The plate that holds a truck's steering bearing is bolted down at its front edge. This part joins that edge to two upright stays.

Datum: midway between the stays, on their flat tops.

- Stays: 12 mm thick, centred at x = ±104. Their tops are 20 mm long fore and aft. The part is welded to them.
- Plate: its underside is 22 mm above the datum. It has M10 threads at x = ±80, on the stays' centre line, for screws from below.
- Shims of 2 mm, picked at assembly, go between part and plate.
- When the truck brakes, the plate pulls upward with up to 7 kN, shared by the two screws.

The gap less the shims leaves 20 mm, so I start from 20 mm flat bar and check whether it is strong enough. Each screw pulls with 3.5 kN, 24 mm inboard of a stay, which bends the bar with 84 N m. At a screw hole a 25 mm wide bar has 14 mm of steel left: 84,000/933 = 90 MPa. S355 carries that with plenty in hand.

The 25 mm width also overhangs the stays' 20 mm tops by 2.5 mm on each side, and the 228 mm length passes their outer faces by 4 mm. Both give the fillet welds a ledge.

It needs only a saw cut at each end and two 11 mm clearance holes. The threads are in the plate, so the bar can take up small errors from welding.

CAD program (CadQuery, mm):

```python
"""Stay bar. The origin is at the bar's centre, 10 mm above the stays' tops."""

import cadquery as cq

SIDES = (-1, 1)
CLEAR = {3: 3.4, 4: 4.5, 5: 5.5, 6: 6.6, 8: 9.0, 10: 11.0}
STAY_X, STAY_T, STAY_BAR_W, STAY_BAR_T = 104, 12, 25, 20
STAY_SCREW_X = 80

result = (
    cq.Workplane("XY")
    .box(2 * STAY_X + STAY_T + 8, STAY_BAR_W, STAY_BAR_T)
    .faces(">Z")
    .workplane(origin=(0, 0, 0))
    .pushPoints([(s * STAY_SCREW_X, 0) for s in SIDES])
    .hole(CLEAR[10])
)
```
